On each of four linkage pins in a robot, this part fills the gap between a bearing and the lever that holds the pin, and passes on the 25 kN with which a screw clamps them together. Along the 25 mm pin, from the face of the swinging eye, the bearing's inner ring ends 9 mm inside, a lip seal for a 30 mm running surface sits from 8 to 1 mm inside, and the lever's face stands 3 mm outside, with a recess 45 mm across and 4 mm deep. One of the levers is cast aluminium, the eye swings past the part without touching it, and 1,200 are needed a year.

The seal fixes one end of this part at 30 mm across. A plain ring of that size has only 216 mm² and would press on the aluminium lever with 25,000 / 216 = 116 MPa. So the lever end widens to a 44 mm foot, which bears on about 970 mm², and the pressure falls to 26 MPa.

The foot is 6.5 mm thick. Of that, 4 mm sits in the lever's recess and 2.5 mm stands out, which leaves 0.5 mm to the swinging eye. The whole part is 16 mm long, from the recess's floor to the bearing's inner ring.

It is turned in C45, with bore, foot and seal surface on one axis. The corners are broken by only 0.3 mm, so the narrow end keeps its contact with the bearing.

The part in CadQuery (millimetres):

```python
"""Rod spacer. Its foot spreads the pin's clamp over about 970 mm2 of the lever.

z runs along the pin from the middle of the swinging eye, whose face lies at z = -29; the lever is toward -z.
"""

import cadquery as cq

ROD_BEARING = {"bore": 25, "land": 30, "seal": 7, "half": 29}  # 32005
SIDE_GAP = 3
SEAL_SINK = 1
SEAL_GAP = 1


def cone_back(b):
    return b["half"] - SEAL_SINK - b["seal"] - SEAL_GAP


SPACER_FOOT, SPACER_SINK = (44, 6.5), 4  # a levelling pin's spacer bears on its lever with this foot, let in

LEVER_FACE = -ROD_BEARING["half"] - SIDE_GAP

b, (foot, t), low = ROD_BEARING, SPACER_FOOT, LEVER_FACE - SPACER_SINK
spacer = (
    cq.Workplane("XY", origin=(0, 0, low))
    .circle(foot / 2)
    .extrude(t)
    .faces(">Z")
    .edges()
    .chamfer(0.3)
    .faces(">Z")
    .workplane()
    .circle(b["land"] / 2)
    .extrude(-cone_back(b) - (low + t))
    .faces(">Z")
    .workplane()
    .hole(b["bore"])
    .faces("<Z or >Z")
    .edges()
    .chamfer(0.3)
)

result = spacer
```
